Two of these, 30,000 a year, carry the cooking grid of a gas grill, one on each end wall, in flame heat and fat; a pan at one end puts up to 50 N on one of them. Taking the wall's inner face, its middle and the grid's seat as datum, the grid's two rails stand 134 to 144 mm to either side of the middle and end 16 mm from the wall, and its 5 mm rods run parallel to the wall at 20.5 and 39.5 mm from it, 7 mm above the seat. The wall has slots of 10.4 x 1.9 mm at ±137 mm, centred 0.75 mm below the seat, and on one wall two M5 screws come through 18 mm below the seat, at -102 and +42 mm, and need backing for their nuts. The grid must not slide off in any direction.

The grid has to be held up and held in place, and one folded piece of 1.5 mm 304 stainless does both. The seat reaches 26 mm from the wall at its lip. A 258 x 26 mm flange runs down the wall for spot welds, and its two 6.5 mm holes let the M5 screws pass, so their nuts clamp wall and flange together.

Tabs 10 mm wide enter the wall's slots. They locate the ledge for welding and stand in line with the rails, whose load they help to pass into the wall.

The lip rises 24 mm between the last two rods, 1.5 mm from the outer one, which stops the grid moving sideways. It is 246 mm long, so it ends before the rails. Upturned stops at front and rear leave 1 mm beyond each rail. The rails overlap the seat by 6.5 mm, and still by 5 mm with the grid pushed fully aside.

The part in CadQuery (millimetres):

```python
"""Ledge. Carries the grid between two stops, and backs the control box's upper screws; x = 0 is the wall that it is welded to."""

import cadquery as cq

T = 1
RELIEF = 0.5  # straight metal that sets a bend free of its neighbours
CORNER = 3  # free corners
LIP_H, LIP_L, LEDGE_W = 24, 246, 26
LEDGE_T, LEDGE_Z, LEDGE_L, LEDGE_LAP, LEDGE_STOP = 1.5, 124, 293, (258, 26), 11
TAB_W = 10
TAB_Y = 137
WIDE_HOLE = 6.5
BURNER_Z = 71
CONTROL_Y = -30
CONTROL_PITCH, CONTROL_ROWS = 144, (35, -9)
CONTROL_SCREWS = [(s * CONTROL_PITCH / 2, z) for s in (-1, 1) for z in CONTROL_ROWS]
X, Y, Z = cq.Vector(1, 0, 0), cq.Vector(0, 1, 0), cq.Vector(0, 0, 1)


def flange(middle, inward, up, length, height, corner, t=T):
    """A flange on a plate's edge. middle lies where their outer faces would meet; inward points into the plate."""
    root = 2 * t + RELIEF
    return (
        cq.Workplane(cq.Plane(origin=middle, xDir=inward, normal=inward.cross(up)))
        .moveTo(root, 0)
        .lineTo(2 * t, 0)
        .tangentArcPoint((0, 2 * t), relative=False)
        .lineTo(0, height)
        .lineTo(t, height)
        .lineTo(t, 2 * t)
        .tangentArcPoint((2 * t, t), relative=False)
        .lineTo(root, t)
        .close()
        .extrude(length / 2, both=True)
        .faces(cq.selectors.DirectionMinMaxSelector(up))
        .edges(cq.selectors.ParallelDirSelector(inward))
        .fillet(corner)
    )


t, setback = LEDGE_T, 2 * LEDGE_T + RELIEF
ledge = (
    cq.Workplane("XY")
    .center(-LEDGE_W / 2, 0)
    .rect(LEDGE_W - 2 * setback, LEDGE_L - 2 * setback)
    .extrude(-t)
)
tabs = (
    cq.Workplane("XY")
    .pushPoints([((T - setback) / 2, -TAB_Y), ((T - setback) / 2, TAB_Y)])
    .rect(T + setback, TAB_W)
    .extrude(-t)
)
ledge = (
    ledge.union(tabs)
    .union(flange((0, 0, 0), -X, -Z, *LEDGE_LAP, corner=CORNER, t=t))
    .union(flange((-LEDGE_W, 0, -t), X, Z, LIP_L, LIP_H + t, corner=t, t=t))
)
for s in (-1, 1):
    ledge = ledge.union(
        flange((-LEDGE_W / 2, s * LEDGE_L / 2, -t), Y * -s, Z, LEDGE_W - 2 * setback, LEDGE_STOP, corner=t, t=t)
    )

holes = (
    cq.Workplane("YZ")
    .pushPoints([(CONTROL_Y + y, BURNER_Z + z - LEDGE_Z) for y, z in CONTROL_SCREWS if z > 0])
    .circle(WIDE_HOLE / 2)
    .extrude(2 * T, both=True)
)

result = ledge.cut(holes)
```
